When a spraying drone drifts against a wall, something soft should touch first, and the pilot should be able to see where each arm ends. A guard rod 18 mm in diameter runs out along each arm to 1,360 mm from the aircraft's centre. A soft rubber plug closes its end, with a domed head 26 mm across that stands out 7 mm further. The propeller's disc ends at 1,157 mm, above the rod, and this part must stay outside it. It meets walls mostly at a slant, lives in sun, rain and spray, and weighs on a long lever, so every gram counts; 2,000 a year.

Little mass at the end of a long rod and a soft touch both ask for foam. I mould it as one plain cylinder, 52 mm across and 132 mm long, in a signal red that shows against a crop.

An 18 mm bore runs right through, so it slides over the rod and is bonded along its whole length. That leaves 17 mm of foam all round to take a slanting touch. With its outer end flush with the rod's, the inner end is at 1,228 mm, 71 mm outside the propeller's disc. A square knock lands on the plug's rubber head first, and not on the tube's edge.

Both ends are rounded by 8 mm, so the tip slides along a wall or through leaves and does not catch. It is foamed in a shut mould that parts at the middle of its length, with half of the core pin in each half.

The model, in OpenSCAD:

```openscad
// Guard tip. z = 0 is its inner end, 1,228 mm from the aircraft's centre; z runs outward along the rod.

$fn = 96;

GUARD_D = 18;
TIP_D = 52;
TIP_L = 132;
TIP_EDGE = 8;
eps = 0.01;

module rod(d, z0, z1) {
    translate([0, 0, z0])
        cylinder(d = d, h = z1 - z0);
}

module rounded_rod(d, l, r) {
    rotate_extrude()
        intersection() {
            translate([-d / 2, 0])
                offset(r = r)
                    offset(delta = -r)
                        square([d, l]);
            square([d / 2, l]);
        }
}

difference() {
    rounded_rod(TIP_D, TIP_L, TIP_EDGE);
    rod(GUARD_D, -eps, TIP_L + eps);
}
```
